Wires run through the hollow first joint of a robot arm. Inside that joint a steel shaft spins at up to 5,000 rpm, and this part keeps the wires off it.

- Datum: the reducer's output face, z = 0, on the joint's axis.
- Below it, the spinning shaft and its pulley have a 21 mm bore and end at z = −56.5. The shaft's upper end, Ø26, stops at z = −1.
- The output face is a ring from Ø26.9 outward; its screws start at Ø42.
- Above it lies the turntable, with a recess Ø36.4 × 2 deep and then a Ø19 hole up to z = 7.
- The part turns with the turntable, ±240°, and must not touch the shaft.
- Wires and plugs need at least 15 mm clear, with no sharp edge.
- Dry, greasy surroundings; 1,500 a year.

The 21 mm spinning bore and the wires share the space. I take Ø19 outside, which leaves 1 mm all round, and a 17 mm bore, which leaves a 1 mm wall.

Acetal is slippery and does not conduct, so wires that twist against it are neither scraped nor shorted. It is turned from bar, with a tailstock because the thin tube is 68 mm long.

A collar Ø36 × 1.8 lies in the turntable's recess and is trapped against the output face. That holds the tube without screws. The collar overlaps the output ring by about 4.5 mm, stays inside the screws and clears the spinning shaft's end by 1 mm.

A 2 mm collar would fill the recess and leave no play. One even 0.05 mm too thick keeps the turntable off the output face, and the joint's screws then clamp on acetal, which creeps and lets them slacken. So the collar is 1.8 ± 0.05 mm thick, and I ask the turntable's designer to hold the recess to 2 ± 0.05 mm. That leaves 0.1 to 0.3 mm of play; a collar of 1.9 ± 0.05 mm could have none, and acetal swells as the joint warms. The play lets the tube's lower end swing by about 0.6 mm at most, which the 1 mm gap to the shaft allows. Only friction carries the tube round with the turntable, but it is round, so a slip does no harm.

Below, the tube runs to z = −60, 3.5 mm past the pulley, so wires leave it beyond the last moving edge. Above, it stands 1 mm out of the turntable's hole, so they do not rub on metal there. Both mouths are chamfered.

The model, in FreeCAD:

```python
"""J1 cable tube."""

import FreeCAD as App
import Part
from FreeCAD import Vector

LEAD = 0.5
J1_TUBE = dict(start=-60, outside=[(19, 0), (36, 1.8), (18.9, 8)], inside=[(17, 8)])  # the collar has 0.2 of play in its recess


def contour(start, steps, side):
    """Points (radius, z) along turned steps, outside (side 1) or inside (-1), with each free edge chamfered."""
    points, radii = [], [d / 2 for d, _ in steps]
    for k, (r, (_, end)) in enumerate(zip(radii, steps)):
        edge = LEAD if r > 14 else 0.3
        before, after = (not 0 <= i < len(steps) or side * (r - radii[i]) > 0 for i in (k - 1, k + 1))
        points += [(r - side * edge, start), (r, start + edge)] if before else [(r, start)]
        points += [(r, end - edge), (r - side * edge, end)] if after else [(r, end)]
        start = end
    return points


sizes = J1_TUBE

inside = contour(sizes["start"], sizes["inside"], -1)
points = [Vector(r, 0, z) for r, z in contour(sizes["start"], sizes["outside"], 1) + inside[::-1]]
profile = Part.Face(Part.makePolygon(points + points[:1]))
part = profile.revolve(Vector(0, 0, 0), Vector(0, 0, 1), 360)

result = part
Part.show(result)
```
